A spray gun is screwed to the flat face of a 132 mm disc, and this part stands up from the disc to keep the gun square. The gun's flank lies in a plane 1 mm to one side of the disc's centre. Along that plane the gun's flank runs from 36 to 116 mm from the centre, behind an 8 mm chamfer, and it stands 45 mm off the disc. Its first air port is on the same flank, at 72 mm, and needs room for a fitting. Two M4 screws come through the disc 44 mm either side of the centre, 4 mm behind the plane, and reach 8.3 mm in. At worst the whole 10 kg payload leans on the part with 98 N. Paint mist surrounds it; make 60 a year.

A flat plate on edge gives the gun a straight flank to lie against. The screws stand 4 mm behind that flank, so an 8 mm plate puts them in its middle, with 2 mm of metal either side of the M4 threads.

It is laser cut from 6061 and tapped in its lower edge. The length is 128 mm, so it ends 64 mm from the centre, 8 mm short of the air port's middle.

The top is an arc, 36 mm high in the middle and 4 mm at the ends. Where the gun's flank begins, 36 mm out, the shelf is still 27 mm high, so it guides most of the 45 mm flank; further out it drops away from the fitting. With 98 N at the top, its foot sees 98 × 36 / 1,365 = 2.6 MPa, and the two screws, 4 mm from the edge it tips over, pull with about 440 N each.

CAD program (CadQuery, mm):

```python
"""Gun shelf, drawn lying flat: x runs along the gun's flank from the disc's centre, y away from the disc's face, and the gun lies against z = 8."""

from math import ceil, radians, tan
import cadquery as cq

DRILL_POINT = 140
PITCH = {2: 0.4, 2.5: 0.45, 3: 0.5, 4: 0.7, 5: 0.8, 6: 1, 8: 1.25, 20: 2.5}
SUNK_BELOW = 0.3

link_t = 10

SHELF_L, SHELF_H, SHELF_T, SHELF_SCREW = 128, 36, 8, 44


def tap_drill(m, pitch):
    return round(m - pitch + 0.01, 1)


def tapped(m, engaged):
    """Tapped blind for a screw that goes in so far."""
    pitch = PITCH[m]
    pilot = tap_drill(m, pitch)
    thread = ceil(2 * (engaged + 1.5 * pitch)) / 2
    depth = thread + round(1.5 * pitch + 0.15, 1)
    point = pilot / 2 / tan(radians(DRILL_POINT / 2))
    return (
        cq.Workplane("XY")
        .polyline([
            (0, -0.5),
            (m / 2, -0.5),
            (m / 2, thread),
            (pilot / 2, thread),
            (pilot / 2, depth),
            (0, depth + point),
        ])
        .close()
        .revolve(360, (0, 0), (0, 1))
    )


shelf = (
    cq.Workplane("XY")
    .moveTo(-SHELF_L / 2, 4)
    .lineTo(-SHELF_L / 2, 0)
    .lineTo(SHELF_L / 2, 0)
    .lineTo(SHELF_L / 2, 4)
    .threePointArc((0, SHELF_H), (-SHELF_L / 2, 4))
    .close()
    .extrude(SHELF_T)
)

# shelf screws
screw_m, screw_length = 4, 18
hole = tapped(screw_m, screw_length - (link_t - SUNK_BELOW))
for side in (-1, 1):
    shelf = shelf.cut(hole.translate((side * SHELF_SCREW, 0, SHELF_T / 2)))

result = shelf
```
